An operator jogs and stops a tool magazine from this part on the lower front of a junction box. With x from the middle and z from the box's underside, it seats on four M4 inserts, heads 1 mm high, at x = ±87, z = 10 and 68, squeezes a foam seal, and stays below a cover that starts at z = 75 on a box 190 wide. It carries a 22 mm emergency stop at (39, 28) with an upward key 3.0 wide reaching 12.8 from its axis, two 16 mm buttons at (−48, 18) and (−8, 18) with keys to the left 1.7 wide reaching 9.6, and an M8 lamp at (−28, 48). Its back carries two welded M4 studs: one for the earth lead at (70, 20) and one for a cable tie mount at (−60, 55). The stop may be struck with 150 N, in oil mist; 200 a year.

The blow sets the thickness. Between screws 174 mm apart the moment at the stop is 150 × 48 × 126 / 174 = 5,210 N·mm, and its keyed hole leaves 46.8 mm of plate. The average stress is 167 MPa at 2 mm and 107 MPa at 2.5 mm. DC01 may yield from 140 MPa, so it is 2.5 mm.

The plate is 184 × 71, from z = 2 to 73, which leaves 2 mm below the cover.

The stop's hole is 22.4 mm with a notch 3.2 wide, 24.2 overall. The buttons' holes are 16.2 mm with notches 1.9 wide, 17.9 overall. Each key has 0.2 mm of play, so the switches hardly turn when twisted or tightened. The lamp gets a plain 8.2 mm hole and the screws 4.5 mm.

The plate is one flat laser cut, then tumbled. The two studs are welded on before it is powder-coated, with their threads and the earth stud's contact face masked.

CAD program (OpenSCAD, mm):

```openscad
// Panel, lying on its back. The origin is the middle of the back; y = 0 here is z = 37.5 on the box, and +z points at the operator.

$fn = 96;

LID_W = 184;
LID_R = 1;
LID_T = 2.5;  // bears a blow on the stop, and keeps the foam squeezed between the screws
PANEL_Z = 37.5;
PANEL_H = 71;
SCREW_X = 87;
PANEL_SCREWS = [for (x = [-SCREW_X, SCREW_X], z = [10, 68]) [x, z]];
CLEAR_M4 = 4.5;  // ISO 273 medium
BUTTON_PITCH = 40;
BUTTON_Z = 18;
LAMP = [-28, 48];
BUTTONS = [for (side = [-1, 1]) [LAMP[0] + side * BUTTON_PITCH / 2, BUTTON_Z]];
STOP = [39, 28];
BUTTON_HOLE = 16.2;
BUTTON_NOTCH = [1.9, 17.9];
LAMP_HOLE = 8.2;
STOP_HOLE = 22.4;
STOP_NOTCH = [3.2, 24.2];

// Switch hole with the notch for its key.
module keyed_hole(hole, notch, turn = 0) {
    circle(d = hole);
    rotate(turn)
        translate([-notch[0] / 2, 0])
            square([notch[0], notch[1] - hole / 2]);
}

module panel() {
    linear_extrude(LID_T)
        difference() {
            offset(r = LID_R)
                square([LID_W - 2 * LID_R, PANEL_H - 2 * LID_R], center = true);
            translate([0, -PANEL_Z]) {
                for (place = PANEL_SCREWS)
                    translate(place) circle(d = CLEAR_M4);
                translate(LAMP) circle(d = LAMP_HOLE);
                for (place = BUTTONS)
                    translate(place) keyed_hole(BUTTON_HOLE, BUTTON_NOTCH, 90);
                translate(STOP) keyed_hole(STOP_HOLE, STOP_NOTCH);
            }
        }
}

panel();
```
